Background: a laser scanner hangs head down through a hole in a delivery robot's chassis plate. This bracket holds it.

Interfaces, from the scanner's axis and the plate's top:
- The scanner body is 56 x 56 mm and 42 mm high. Its mounting face is on top, with four M3 threads at 40 mm across and 30 mm fore and aft.
- That face must lie 44 mm above the plate, so that the head looks through the slot below.
- The plate has M4 threads 45 mm to the left and right of the axis.
- A plug leaves the body to the rear.
- The scanner weighs 0.19 kg and must stay level over sills.

200 a year; no dedicated tool is justified.

The scanner is screwed from above and needs its plug free behind, which suggests a bridge over it, open front and rear. A hat of 2 mm steel does this in one piece: laser cut, bent four times and zinc plated.

The underside of its top is 44 mm above the plate, which sets the scanner's height directly and leaves 2 mm under the body. The legs are 64 mm apart inside, 4 mm clear of the body on each side. At 48 mm wide, the hat surrounds the 30 mm screw spacing with metal to spare.

The feet turn outward to an overall length of 106 mm, so their screws are reached from above with the scanner in place. Their corners are rounded to 4 mm.

The model, in build123d:

```python
"""Scanner bracket."""

from build123d import *

SIDES = (1, -1)
FAR = 1500
CLEAR = {3: 3.4, 4: 4.5, 5: 5.5, 6: 6.6, 8: 9}
SHEET = 2
SCANNER = (56, 56, 42)
SCANNER_HOLES = (40, 30)
SCANNER_FEET = 90


def corners(w, h, centre=(0, 0)):
    return [(centre[0] + a * w / 2, centre[1] + b * h / 2) for a in SIDES for b in SIDES]


def pair(pitch):
    return [(side * pitch / 2, 0) for side in SIDES]


def drill(spots, d, depth=FAR, place=Location()):
    """Holes in the part being built, reaching depth to both sides of the place."""
    with Locations(*[place * Pos(*spot) for spot in spots]):
        Cylinder(d / 2, 2 * depth, mode=Mode.SUBTRACT)


def folded(line, t):
    """The section of a strip of thickness t along a middle line, bent with an inner radius t."""
    ways = [(Vector(b) - Vector(a)).normalized() for a, b in zip(line, line[1:])]
    left, right, radii = [], [], []
    for point, u, v in zip(line, [ways[0], *ways], [*ways, ways[-1]]):
        step = (u + v) * (t / 2 / (1 + u.dot(v)))
        left.append(Vector(point) + Vector(-step.Y, step.X))
        right.append(Vector(point) - Vector(-step.Y, step.X))
        if abs(turn := u.cross(v).Z) > 1e-6:
            radii += [(left[-1], t if turn > 0 else 2 * t), (right[-1], 2 * t if turn > 0 else t)]
    with BuildSketch() as section:
        Polygon(*right, *left[::-1], align=None)
        for corner, radius in radii:
            fillet(section.vertices().sort_by_distance(corner)[0], radius)
    return section.sketch


def hat(span, height, length, t):
    """A hat section standing on its feet; span and height are inside sizes."""
    leg, top = (span + t) / 2, height + t / 2
    return folded([(-length / 2, t / 2), (-leg, t / 2), (-leg, top), (leg, top), (leg, t / 2), (length / 2, t / 2)], t)


with BuildPart() as bracket:
    with BuildSketch(Plane.XZ):
        add(hat(SCANNER[0] + 8, SCANNER[2] + 2, SCANNER_FEET + 16, SHEET))
    extrude(amount=SCANNER[1] / 2 - 4, both=True)
    fillet(bracket.edges().filter_by(Axis.Z).filter_by(lambda e: abs(e.center().X) > SCANNER_FEET / 2), 4)
    drill(pair(SCANNER_FEET), CLEAR[4])
    drill(corners(*SCANNER_HOLES), CLEAR[3])

result = bracket.part
```
